Inside a robot's base, a 9.7 mm harness must be held on the upright turning axis before it rises into a tube whose mouth is 118 mm above the floor plate. From the point where the axis meets that plate, two M3 threads lie 6 mm to the rear and 8 mm to each side. The base joint twists the harness by 160° each way above the tie, which should sit 30 to 45 mm up; allow a 20 N tug in any direction, in a dry closed space, for 600 robots a year.

The harness twists evenly only if it starts on the axis. An angle with one bend does this: its upright stands just in front of the axis, with its rear face 6 mm from it, and the bundle tied to that face over a 0.5 mm wrap of rubber tape lies within 1 mm of the axis. The foot runs rearward under the harness to the two screws.

It is laser-cut from 2 mm S355 and bent, with no tool of its own. The foot is 22 mm long and 26 mm wide. The upright keeps that width for 20 mm, then narrows to a 16 mm strip that a cable tie can grip.

A notch 2 mm deep in each edge, 38 mm up, stops the tie from sliding. A 20 N tug there bends the foot, at its screw holes, to about 20 × 37/12.8 = 58 MPa, far below yield.

The model, in FreeCAD:

```python
"""Cable post. The origin is the bend's outer corner on the floor plate, 8 mm in front of the turning axis; X points to the rear, Z up."""

import math
import FreeCAD as App
import Part
from FreeCAD import Vector

CLEAR = {3: 3.4, 4: 4.5, 5: 5.5, 8: 9}
SHEET = 2
STRIP_W = 16
TIE_NOTCH = 2
POST_FOOT = 22
POST_W = 26
POST_TIE = 38
POST_WIDE = 20
POST_SCREWS = [(14, -8), (14, 8)]


def flipped(points):
    return [(x, -y) for x, y in points]


def corner_edges(leg, beyond):
    """The edges through the sheet's thickness whose x is greater than beyond."""
    return [e for e in leg.Edges if abs(e.CenterOfMass.z - SHEET / 2) < 1e-6 and e.CenterOfMass.x > beyond]


def tie_notches(places, width=STRIP_W):
    """Notches in both edges of a strip along X, which keep a cable tie in its place."""
    notches = []
    for x in places:
        for side in (-1, 1):
            y = side * (width / 2 - TIE_NOTCH + 3)
            notch = Part.makeBox(5, 6, SHEET, Vector(x - 2.5, y - 3, 0))
            notches.append(notch.makeFillet(1, corner_edges(notch, x - 5)))
    return notches


def angle(foot, upright, width=POST_W):
    """Two flat legs and the bend between them. Each leg's x counts from the outer corner; the foot lies along X, the upright along Z."""
    centre = Vector(2 * SHEET, -width / 2, 2 * SHEET)
    slant = Vector(-math.sqrt(0.5), 0, -math.sqrt(0.5))
    outer_a, outer_b = centre + Vector(-2 * SHEET, 0, 0), centre + Vector(0, 0, -2 * SHEET)
    inner_a, inner_b = centre + Vector(-SHEET, 0, 0), centre + Vector(0, 0, -SHEET)
    profile = Part.Wire([
        Part.Arc(outer_a, centre + slant * (2 * SHEET), outer_b).toShape(),
        Part.LineSegment(outer_b, inner_b).toShape(),
        Part.Arc(inner_b, centre + slant * SHEET, inner_a).toShape(),
        Part.LineSegment(inner_a, outer_a).toShape(),
    ])
    bend = Part.Face(profile).extrude(Vector(0, width, 0))
    # half a turn about the diagonal swaps X and Z
    upright = upright.rotated(Vector(0, 0, 0), Vector(1, 0, 1), 180)
    return bend.multiFuse([foot, upright]).removeSplitter()


def tongue(shoulder, ties, end, width=POST_W):
    """A leg that narrows to a strip for cable ties; end: the last corners of one side."""
    half = [(2 * SHEET, width / 2), (shoulder, width / 2), (shoulder + 7, end[0][1]), *end]
    points = [Vector(x, y, 0) for x, y in flipped(half) + half[::-1]]
    leg = Part.Face(Part.makePolygon(points + points[:1])).extrude(Vector(0, 0, SHEET))
    leg = leg.makeFillet(2, corner_edges(leg, ties[-1]))
    return leg.cut(tie_notches(ties, 2 * end[0][1]))


def screwed_leg(length, holes, width=POST_W, corner=2):
    leg = Part.makeBox(length - 2 * SHEET, width, SHEET, Vector(2 * SHEET, -width / 2, 0))
    leg = leg.makeFillet(corner, corner_edges(leg, length - 0.01))
    return leg.cut([Part.makeCylinder(CLEAR[3] / 2, SHEET, Vector(x, y, 0)) for x, y in holes])


def cable_post_legs():
    return screwed_leg(POST_FOOT, POST_SCREWS), tongue(POST_WIDE, [POST_TIE], [(POST_TIE + 8, STRIP_W / 2)])


result = angle(*cable_post_legs())
Part.show(result)
```
